We need a motor arm that folds under a quadcopter. Origin on the hinge axis at the frame's seat, z outward.

The motor's base centre is at (85.3, 23.0, 21.8), its axis 12.5° from y toward -z. It has four M3 threads 3.2 mm deep on a 16 x 19 mm cross, runs warm and pulls 6 N: 0.50 N m about the hinge, 0.19 N m tilting it. Its spinning bell is 27.9 mm across and reaches 16.7 mm above its mounting face.

The seat has eleven pockets, one of them centred on +x, radii 9.0 to 12.2, 2.8 mm deep, with 15° flanks; 1.1 mm down, the pockets are as wide as the lands between them. The arm folds by -196.4°, six pitches, after being pulled out 2.8 mm against a spring. A groove, radii 6.2 to 9.1 and 5.3 mm deep, runs from -234.2° to 54.5° to end the turn. The frame leaves 25.8 mm across for a hub.

A steel axle, 9.05 mm across with a 6.4 mm bore, ends at z = 8.5. Two 2.5 x 8 mm pins engage its groove at x = ±5.25, z = 4.5. Three 1.8 mm motor leads go through it. 50 a year.

All the thrust torque must pass through the hub's face, so eleven teeth there fill the pockets flank to flank. The hub itself stands 0.5 mm off the seat, so only the flanks bear. Being evenly spaced, they take the torque without pushing the hub aside.

A separate dog runs in the groove and stops the turn 1.5° past open and 0.8° past folded. It is 4.7 mm high, so it stays engaged when the hub is pulled out.

The hub is 25 mm across. The axle is pressed into a 9.0 mm bore, and the pins lock it. A 6.6 mm way joins the axle's bore to the beam's channel, and an eye in the outer end helps to thread the leads. Two bars across the channel hold them in.

The beam is a 14 x 14 mm channel; beside the hub 6 N x 76 mm over 236 mm³ gives about 2 MPa. PETG stands the motor's warmth. It prints teeth up, strands along the beam. The pad is 4.8 mm thick for M3 x 8 screws.

The part in build123d (millimetres):

```python
"""Rear left arm. Built about its hub: z = 0 is the face of its seat on the frame."""

from functools import cache
from math import cos, radians, sin, tan
from build123d import *

MOTOR_X, MOTOR_Y = 130, 75
PAD_D, PAD_T, PAD_Z = 28, 4.8, 46.2
MOTOR_Z = PAD_Z + PAD_T
MOTOR_HOLES = [(9.5, 45), (8, 135), (9.5, 225), (8, 315)]  # radius and angle: the 16 x 19 M3 cross of 22-size motors
BELL_D = 27.9
BELL_TOP = 16.7
BEARING_BORE = 9
PIN_L = 8
PIN_DRILL = 2.3
PIN_HOLE = 2.48
M3_HOLE = 3.4
FLANGE_D = 6.9
BEAM, BEAM_EDGE, CHANNEL, ROOF = 14, 1.2, 8, 2.5
HUB_FACE, HUB_YAW, HUB_DIP = (-46.5, 55, 29.6), 7, 12.5  # folded and locked, a rear arm's pad lies clear under the front arm
HUB_D = 25
HUB_L = 17
HUB_EDGE = 3
HUB_GAP = 0.5
HUB_EYE = 5.5
REAR_SPLAY, REAR_RISE, REAR_TOP_Z, REAR_L = 18.5, 14.5, 59.6, 86  # the beam's angles, its top produced to the motor's axis, and its length from there
KEEPER_XS, KEEPER_Z, KEEPER = (-36, -58), 4.5, (3, 1.6)  # bars across the channel that hold the leads in
LOCK_TEETH, LOCK_RADII, LOCK_DEPTH, LOCK_FLANK = 11, (9.4, 11.9), 2.2, 15
DOG_RADII, DOG_START, DOG_SWEEP, DOG_H = (6.5, 8.8), -37, 90, 4.7  # the hub's stop, which runs in a groove of the frame
SPINDLE_TOP = 8.5
KEY_R = 5.25
KEY_Z = 4.5
LEAD_WAY_D, LEAD_WAY_Z, LEAD_WAY_L = 6.6, 11.6, 15  # it runs out past the slanted end of the beam's channel
UP = (Align.CENTER, Align.CENTER, Align.MIN)
DOWN = (Align.CENTER, Align.CENTER, Align.MAX)
AHEAD = (Align.MIN, Align.CENTER, Align.MIN)


def polar(r, angle):
    return r * cos(radians(angle)), r * sin(radians(angle))


HUB = Pos(HUB_FACE) * Rot(Z=180 - HUB_YAW) * Rot(X=90 + HUB_DIP) * Pos(Z=-HUB_L)
REAR_MOTOR = Pos(-MOTOR_X, MOTOR_Y, MOTOR_Z) * Rot(Z=180 - REAR_SPLAY)
REAR_PAD = HUB.inverse() * REAR_MOTOR
REAR_BEAM = REAR_MOTOR * Pos(Z=REAR_TOP_Z - MOTOR_Z) * Rot(Y=-REAR_RISE) * Pos(Z=-BEAM)
KEYS = [Pos(side * KEY_R, PIN_L / 2, KEY_Z) * Rot(X=90) for side in (-1, 1)]


@cache
def sector(inner, outer, start, sweep):
    with BuildSketch() as ring:
        with BuildLine():
            CenterArc((0, 0), outer, start, sweep)
            CenterArc((0, 0), inner, start, sweep)
            for angle in (start, start + sweep):
                Line(polar(inner, angle), polar(outer, angle))
        make_face()
    return ring.sketch


@cache
def pin_seat(depth):
    """A reamed blind hole along +z, from the pin's foot; the drill goes 0.5 further."""
    with BuildPart() as hole:
        with BuildSketch(Plane.XZ):
            Polygon((0, -0.5 - 0.3 * PIN_DRILL), (PIN_DRILL / 2, -0.5), (PIN_DRILL / 2, 0), (PIN_HOLE / 2, 0), (PIN_HOLE / 2, depth), (0, depth), align=None)
        revolve(axis=Axis.Z)
    return hole.part


@cache
def lock_teeth(play):
    """A rear hub's ring of face teeth; with play at their tips and ends, their pockets in the frame. The flanks of both meet."""
    inner, outer = LOCK_RADII[0] - 1.5 * play, LOCK_RADII[1] + play
    with BuildPart() as ring:
        for z in (HUB_GAP, -LOCK_DEPTH - 2 * play):
            grow = (z + LOCK_DEPTH / 2) * tan(radians(LOCK_FLANK))
            side = [(r, r * tan(radians(90 / LOCK_TEETH)) + grow) for r in (inner - 1, outer + 1)]
            with BuildSketch(Plane.XY.offset(z)):
                Polygon(*[(x, -y) for x, y in side], *reversed(side), align=None)
        tooth = loft(ruled=True, mode=Mode.PRIVATE)
        with PolarLocations(0, LOCK_TEETH):
            add(tooth)
        Cylinder(outer, HUB_L, mode=Mode.INTERSECT)
        Cylinder(inner, HUB_L, mode=Mode.SUBTRACT)
    return ring.part


@cache
def beam(start, end, channel_start):
    """An arm's beam along x, standing on z = 0: a channel that is open below."""
    with BuildPart() as bar:
        with BuildSketch(Plane.YZ.offset(start)):
            with Locations((0, BEAM / 2)):
                RectangleRounded(BEAM, BEAM, BEAM_EDGE)
        extrude(amount=end - start)
        with Locations((channel_start, 0)):
            Box(end - channel_start, CHANNEL, BEAM - ROOF, align=AHEAD, mode=Mode.SUBTRACT)
    return bar.part


def motor_holes(hand):
    """The motor's 16 x 19 cross; hand is -1 for an arm that is then mirrored."""
    return [polar(r, hand * angle) for r, angle in MOTOR_HOLES]


@cache
def motor_pad(hand):
    """The motor stands on z = 0, and the beam comes from -x."""
    with BuildPart() as pad:
        Cylinder(PAD_D / 2, PAD_T, align=DOWN)
        chamfer(pad.edges().filter_by(GeomType.CIRCLE), 0.5)
        with Locations(*motor_holes(hand)):
            Hole(M3_HOLE / 2)
        Hole(4)  # clears the shaft's clip
        with Locations((-PAD_D / 2, 0)):  # the leads come down through its edge
            Box(5, CHANNEL - 1, PAD_T, align=DOWN, mode=Mode.SUBTRACT)
    return pad.part


@cache
def motor_room(hand):
    """What the beam gives up to the motor above the pad, and to the screws below it."""
    with BuildPart() as room:
        Cylinder(BELL_D / 2 + 0.6, BELL_TOP, align=UP)
        Cylinder(PAD_D / 2 - 1, PAD_T, align=DOWN)
        with Locations((0, 0, -PAD_T)):  # the channel's walls run out under the pad as gussets
            Cone(PAD_D / 2 + BEAM / 2, PAD_D / 2 - 1.2, BEAM, align=DOWN)
            with Locations(*motor_holes(hand)):
                Cylinder(FLANGE_D / 2 + 0.3, BEAM, align=DOWN)
    return room.part


hand = 1

with BuildPart() as arm:
    with Locations(HUB.inverse() * REAR_BEAM):
        add(beam(-REAR_L, 4 - PAD_D / 2, 7 - REAR_L))
        with Locations(*[(x, 0, KEEPER_Z) for x in KEEPER_XS]):
            Box(KEEPER[0], CHANNEL + 1, KEEPER[1], align=UP)
    with Locations(REAR_PAD):
        add(motor_room(hand), mode=Mode.SUBTRACT)
        add(motor_pad(hand))
    with Locations((0, 0, HUB_L - 0.5)):
        Cone(HUB_D / 2 - 1.5, HUB_D / 2 + 10, 6, align=UP, mode=Mode.SUBTRACT)
    with BuildSketch(Plane.XZ) as barrel:
        with Locations((0, HUB_GAP)):
            Rectangle(HUB_D / 2, HUB_L - HUB_GAP, align=(Align.MIN, Align.MIN))
        fillet(barrel.vertices().group_by(Axis.X)[-1].sort_by(Axis.Y)[-1], HUB_EDGE)
        chamfer(barrel.vertices().group_by(Axis.X)[-1].sort_by(Axis.Y)[0], 0.4)
    revolve(axis=Axis.Z)

    # The leads pass from the channel into the spindle; they are threaded by way of the eye in the hub's end
    seat, way, roof = BEARING_BORE / 2, LEAD_WAY_D / 2 + 0.2, LEAD_WAY_Z + LEAD_WAY_D / 2 + 0.2
    with BuildSketch(Plane.XZ):
        Polygon((0, 0), (seat + 0.4, 0), (seat + 0.4, HUB_GAP), (seat, HUB_GAP + 0.4), (seat, SPINDLE_TOP - 0.3), (way, SPINDLE_TOP + 0.3),
                (way, roof), (HUB_EYE / 2, roof), (HUB_EYE / 2, HUB_L - 0.4), (HUB_EYE / 2 + 0.4, HUB_L), (0, HUB_L), align=None)
    revolve(axis=Axis.Z, mode=Mode.SUBTRACT)
    with BuildSketch(Plane.YZ):
        with Locations((0, LEAD_WAY_Z)):
            Circle(LEAD_WAY_D / 2)
    extrude(amount=LEAD_WAY_L, mode=Mode.SUBTRACT)

    # All teeth share thrust and landings, so that nothing pushes the hub aside; the dog only ends the turn by hand; holes for the spindle's pins
    add(lock_teeth(0))
    with BuildSketch(Plane.XY.offset(HUB_GAP)):
        add(sector(*DOG_RADII, DOG_START, DOG_SWEEP))
    extrude(amount=-DOG_H - HUB_GAP)
    with Locations(*KEYS):
        add(pin_seat(HUB_D), mode=Mode.SUBTRACT)

result = arm.part
```
